A one-metre telescope mirror floats on 18 pads, grouped in threes on six triangular plates. This beam joins two of those plates and shares the load equally between them.

Interfaces, measured from the beam's middle:
- Middle: it rocks on a spherical washer 21 mm across. An M10 screw passes down through it with play.
- Each end, 186.6 mm out: a triangular plate rocks on a like washer, held by an M10 screw that threads into the beam.

Each end carries 103 N when the mirror faces up. Both ends must sink alike, and by less than 0.2 mm. It works at -20 to +35 °C, close behind the mirror, so it may not shed rust or flakes. We need 18 a year.

Deflection decides the section. A bar 44 mm wide and 20 mm thick has a second moment of 29,300 mm⁴. Each half bends as a cantilever: 103 × 186.6³ / (3 × 69,000 × 29,300) = 0.11 mm, the same at both ends because the shape is symmetrical. At the middle hole, 33 mm of width remains, and the stress is about 9 MPa.

The 20 mm thickness also gives the M10 screws at the ends two diameters of thread. Round ends leave 17 mm of metal outside those holes. The middle hole is 11 mm, so the screw does not bind when the beam rocks.

It is a flat outline with three holes, so I have the outline laser-cut from aluminium plate. The holes are much narrower than the plate is thick, and a laser would leave them rough and tapered, so they are drilled: 11 mm in the middle, and 8.5 mm at the ends, which I then tap M10. The program draws the end holes at the thread's full 10 mm; cut to that size, they would have no metal left to tap. Last, I have the beam anodised. Aluminium does not rust, and the anodised skin does not flake.

The part in CadQuery (millimetres):

```python
"""Rocker."""

import math
import cadquery as cq


def sin(degrees):
    return math.sin(math.radians(degrees))


def cos(degrees):
    return math.cos(math.radians(degrees))


def grid(xs, ys):
    return [(x, y) for x in xs for y in ys]


def pm(*sizes):
    return [way * s for s in sizes for way in (-1, 1)]


CLEAR = {3: 3.4, 4: 4.5, 5: 5.5, 6: 6.6, 8: 9, 10: 11, 12: 13.5}  # ISO 273
ROCKER_T = 20
PAD_R_INNER = 260
PAD_R_OUTER = 445
TRIANGLE_R = (PAD_R_INNER + 2 * PAD_R_OUTER * cos(15)) / 3
ROCKER_ENDS = grid([0], pm(TRIANGLE_R * sin(30)))

rocker = (
    cq.Workplane("XY")
    .slot2D(math.dist(*ROCKER_ENDS) + 44, 44, 90)
    .extrude(ROCKER_T)
    .cut(cq.Workplane("XY").circle(CLEAR[10] / 2).extrude(ROCKER_T))
    .cut(cq.Workplane("XY").pushPoints(ROCKER_ENDS).circle(10 / 2).extrude(ROCKER_T))
)

result = rocker
```
